A robot's shoulder joint sits in a round clamp that sticks out sideways and meets the ground in a fall. Cover it with something soft.

Datum: the clamp's axis, which runs fore and aft. The pad's centre line points outward from it, 25 degrees round from the clamp's own centre line toward one of its two ears.

- Clamp: 44.5 mm radius, from 24 mm behind to 20 mm ahead of the point on its axis that is called its centre here. The nearer ear has a 5 mm radius, centred 27 mm out along the pad's centre line and 39 mm to the side.
- The arm's yoke swings round the axis with its inner face 60 mm away. It may brush soft material by up to 0.5 mm.
- Yoke plates limit the length to 45 mm behind and 26 mm ahead of the clamp's centre.
- The clamp's screws are in the ears, so the pad must come off by hand.
- Robot mass 57 kg; 200 pads a year.

Only 15.5 mm lies between the clamp and the swinging yoke, so the pad is a thin dome that follows the clamp. Moulded foam suits that double curve, and the yoke can touch it without harm.

The crown stands 58 mm from the axis, which leaves 13.5 mm over the clamp for foam and tape. Partway down its flanks the dome reaches about 60.3 mm, so the yoke brushes it lightly there.

The back is cut flat 29 mm from the axis. There the pad is about 104 mm across and, beside the hollow, 57 mm long, from 32 mm behind the centre to 25 mm ahead, clear of both yoke plates. The hollow has the clamp's 44.5 mm radius and a relief for the nearer ear, which helps to keep the pad from rolling round the clamp. Hook-and-loop tape in the hollow holds it.

Closed, that tape is about 2.5 mm thick. In a hollow of the clamp's radius alone it would push the flanks out to about 62 mm, 2 mm into the yoke's path where 0.5 mm is allowed. So it lies in a recess 2.5 mm deep, which still leaves 11 mm of foam under the crown. The recess is 26 mm wide and takes a strip 25 mm wide and 50 mm long. It runs out before the ear's screws, so the tape leaves them clear.

The clamp's front sets how far forward the dome sits. With the dome 5 mm further back, the foam under the crown would run out 17 mm ahead of the centre and leave the clamp's front 3 mm bare. Here it ends 22 mm ahead under the crown and 25 mm ahead beside the hollow, still short of the yoke plate at 26 mm. Under the crown that puts about 2 mm of foam over the clamp's front edge. The tape's recess stops 10 mm short of that thin edge, where at least 7 mm of foam lies over it.

The part in build123d (millimetres):

```python
"""Shoulder pad."""

import math
from bisect import bisect
from itertools import accumulate
from build123d import *

X, Y, Z = Vector(1, 0, 0), Vector(0, 1, 0), Vector(0, 0, 1)
SHOULDER_RISE = 25
SHOULDER_PAD = [(10, -56, 56, -37, 30, 3), (16, -55, 55, -37, 30, 3), (58, -54, 54, -37, 30, 3)]
CLAMP_R = 44.5
CLAMP_EAR = 47
TAPE, TAPE_SPAN = 2.5, (-16, 10)  # hook-and-loop tape: its thickness when closed, and its recess along the clamp's axis


def cross_section(x, y0, y1, z0, z1, n, mid, slope, side):
    """The outline across X at x: y0 to y1 wide at height mid, z0 to z1 high. n: 2 an ellipse, 3 full, 6 nearly square; (above, below) if they differ. Both halves lean in from mid by slope, the draft."""
    y, half, edges = (y0 + y1) / 2, (y1 - y0) / 2, []
    for high, power in zip((z1 - mid, z0 - mid), n if isinstance(n, tuple) else (n, n)):
        if abs(high) < 1e-6:
            edges.append(Edge.make_line((x, y1, mid), (x, y0, mid)))
            continue
        lean = min(slope * abs(high), 0.6 * half)
        turns = [k * math.pi / 400 for k in range(401)]
        rise = [abs(math.sin(t)) ** (2 / power) if 0 < k < 400 else 0 for k, t in enumerate(turns)]
        fine = [Vector(x, y + (half - lean * r) * math.copysign(abs(math.cos(t)) ** (2 / power), math.cos(t)), mid + high * r) for t, r in zip(turns, rise)]
        run = [0, *accumulate((b - a).length for a, b in zip(fine, fine[1:]))]
        spots = [(bisect(run, s := run[-1] * k / 12) - 1, s) for k in range(1, 12)]
        points = [fine[0], *(fine[i] + (fine[i + 1] - fine[i]) * ((s - run[i]) / (run[i + 1] - run[i])) for i, s in spots), fine[-1]]
        ways = [Vector(0, -lean, way * high).normalized() * (run[-1] / 12) for way in (1, -1)]
        edges.append(Edge.make_spline(points, ways, parameters=list(range(13)), scale=False))
    return Wire([edges[side < 0], Edge.make_line((x, y0, mid), (x, y1, mid))] if side else edges)


def rounded(s, depth, how):
    """Rows that close the end s over depth: a "dome", a barrel about "y" or "z" (which narrows at its tip, for draft), or "flat" with an edge of that radius."""
    x, y0, y1, z0, z1, n, mid = s
    y, out = (y0 + y1) / 2, []
    for f in (0.12, 0.2, 0.3, 0.4, 0.5, 0.6, 0.7, 0.8, 0.87, 0.93, 0.97, 0.99, 1):
        fy, fz = {"dome": (f, f), "y": (1, f), "z": (f, 1 - (1 - f) ** 4 * 1.3), "flat": (1, 1)}[how]
        edge = abs(depth) * (1 - f) * (how == "flat")
        out.append((x + depth * (1 - math.sqrt(1 - f * f)), y + (y0 - y) * fy + edge, y + (y1 - y) * fy - edge, mid + (z0 - mid) * fz + edge, mid + (z1 - mid) * fz - edge, n, mid))
    return out


def even(rows):
    """Rows at even steps, on curves that pass through the given ones and never overshoot them: a loft through uneven sections bulges."""
    flat = [(*r[:5], *(r[5] if isinstance(r[5], tuple) else (r[5], r[5])), r[6]) for r in rows]
    steps = [math.hypot(b[0] - a[0], max(abs(v - u) for u, v in zip(a[1:5], b[1:5]))) for a, b in zip(flat, flat[1:])]
    rates = [[(v - u) / h for u, v in zip(a, b)] for a, b, h in zip(flat, flat[1:], steps)]
    slopes = [rates[0], *([2 * p * q / (p + q) if p * q > 0 else 0 for p, q in zip(a, b)] for a, b in zip(rates, rates[1:])), rates[-1]]
    out, count = [], min(max(round(sum(steps) / 15), 20), 40)
    for i in range(count):
        s, k = i * sum(steps) / (count - 1), 0
        while k < len(steps) - 1 and s > steps[k]:
            s, k = s - steps[k], k + 1
        t, h = s / steps[k], steps[k]
        r = [(1 + 2 * t) * (1 - t) ** 2 * a + t * (1 - t) ** 2 * h * p + t * t * (3 - 2 * t) * b + t * t * (t - 1) * h * q for a, b, p, q in zip(flat[k], flat[k + 1], slopes[k], slopes[k + 1])]
        out.append((*r[:5], (r[5], r[6]), r[7]))
    return out


def laid(rows, wall, start, end, past):
    rows = [(*r[:5], r[5] if len(r) > 5 else 2.5, r[6] if len(r) > 6 else (r[3] + r[4]) / 2) for r in rows]
    if wall:
        slope = lambda k, i: (rows[min(k + 1, len(rows) - 1)][i] - rows[max(k - 1, 0)][i]) / (rows[min(k + 1, len(rows) - 1)][0] - rows[max(k - 1, 0)][0])
        rows = [(r[0], *(r[i] + wall * math.hypot(1, slope(k, i)) * (1 if i % 2 else -1) for i in range(1, 5)), *r[5:]) for k, r in enumerate(rows)]
    for way, how in ((1, start), (-1, end)):
        first, rest = (rows[0], rows[1:]) if way > 0 else (rows[-1], rows[-2::-1])
        first = (first[0] + way * (wall if how else -past * bool(wall)), *first[1:])
        rows = ((rounded(first, way * max(how[0] - wall, 1), how[1]) if how else [first]) + rest)[::way]
    return even(rows)


def body(rows, wall=0.0, start=None, end=None, side=0, past=1.0, draft=1.5, at=Plane.XY):
    """A smooth solid along X through rows (x, y0, y1, z0, z1, n, mid); n and mid may be left off; mid = z0 (a flat bottom) is for solid bodies with square or dome ends only.
    start, end: (depth, "dome", "y", "z" or "flat") closes that end inside the first or last x, round or with an edge radius, and the next row lies further in than depth; None cuts it square and leaves it open.
    With wall: the room inside, which runs past an open end. side: 1 or -1 gives only what lies above or below mid; a room then reaches 1 past it, so that a half shell is the one less the other. at: where X, Y and Z lie."""
    rows = [(*r[:6], r[6] - side * bool(wall)) for r in laid(rows, wall, start, end, past)]
    near = [(rows[max(k - 1, 0)], rows[min(k + 1, len(rows) - 1)]) for k in range(len(rows))]
    steep = [min(math.hypot(1, max(abs(b[1] - a[1]), abs(b[2] - a[2])) / (b[0] - a[0])), 4) for a, b in near]
    return Solid.make_loft([at * cross_section(*r, math.tan(math.radians(draft)) * s, side) for r, s in zip(rows, steep)])


def polar(r, angle, *rest):
    return (r * math.cos(math.radians(angle)), r * math.sin(math.radians(angle)), *rest)


def disc(d, *centres):
    with BuildSketch() as s:
        with Locations(*(centres or [(0, 0)])):
            Circle(d / 2)
    return s.sketch


def panel(w, h, r, *centres, turn=0):
    with BuildSketch() as s:
        with Locations(*(centres or [(0, 0)])):
            if not r:
                Rectangle(w, h, rotation=turn)
            elif 2 * r < min(w, h):
                RectangleRounded(w, h, r, rotation=turn)
            else:
                SlotOverall(max(w, h), min(w, h), rotation=turn + 90 * (h > w))
    return s.sketch


def belt(*circles):
    """The outline of a belt laid anticlockwise round circles (u, v, radius); a negative radius is a hollow, 0 a corner."""
    runs = []
    for (u0, v0, r0), (u1, v1, r1) in zip(circles, circles[1:] + circles[:1]):
        a = math.atan2(v1 - v0, u1 - u0) + math.asin((r0 - r1) / math.hypot(u1 - u0, v1 - v0))
        out = Vector(math.sin(a), -math.cos(a))
        runs.append((Vector(u0, v0) + out * r0, Vector(u1, v1) + out * r1))
    with BuildSketch() as s:
        with BuildLine():
            for (start, end), (after, _) in zip(runs, runs[1:] + runs[:1]):
                Line(start, end)
                if (after - end).length > 1e-6:
                    TangentArc(end, after, tangent=end - start)
        make_face()
    return s.sketch


def across(axis, at):
    return {"x": Plane.YZ.offset(at), "y": Plane.XZ.offset(-at), "z": Plane.XY.offset(at)}[axis]


def pad(axis, start, end, sketch, mode=Mode.ADD):
    """Extrudes the sketch along an axis, in the part being built."""
    extrude(across(axis, start) * sketch, end - start, dir={"x": X, "y": Y, "z": Z}[axis], mode=mode)


def shoulder_pad_room():
    with BuildPart() as p:
        pad("z", -60, 60, belt((-40, -CLAMP_EAR - 5, 0), (8, -CLAMP_EAR, 5), (0, 0, CLAMP_R), (8, CLAMP_EAR, 5), (-40, CLAMP_EAR + 5, 0)))
        pad("z", -60, 60, panel(60, 140, 0, polar(-1, -SHOULDER_RISE), turn=-SHOULDER_RISE))
        pad("z", *TAPE_SPAN, disc(2 * (CLAMP_R + TAPE)))  # the tape's recess
    return p.part


with BuildPart() as p:
    add(body(SHOULDER_PAD, end=(40, "dome"), at=Plane.XY.rotated((0, 0, -SHOULDER_RISE))))
    add(shoulder_pad_room(), mode=Mode.SUBTRACT)

result = p.part
```
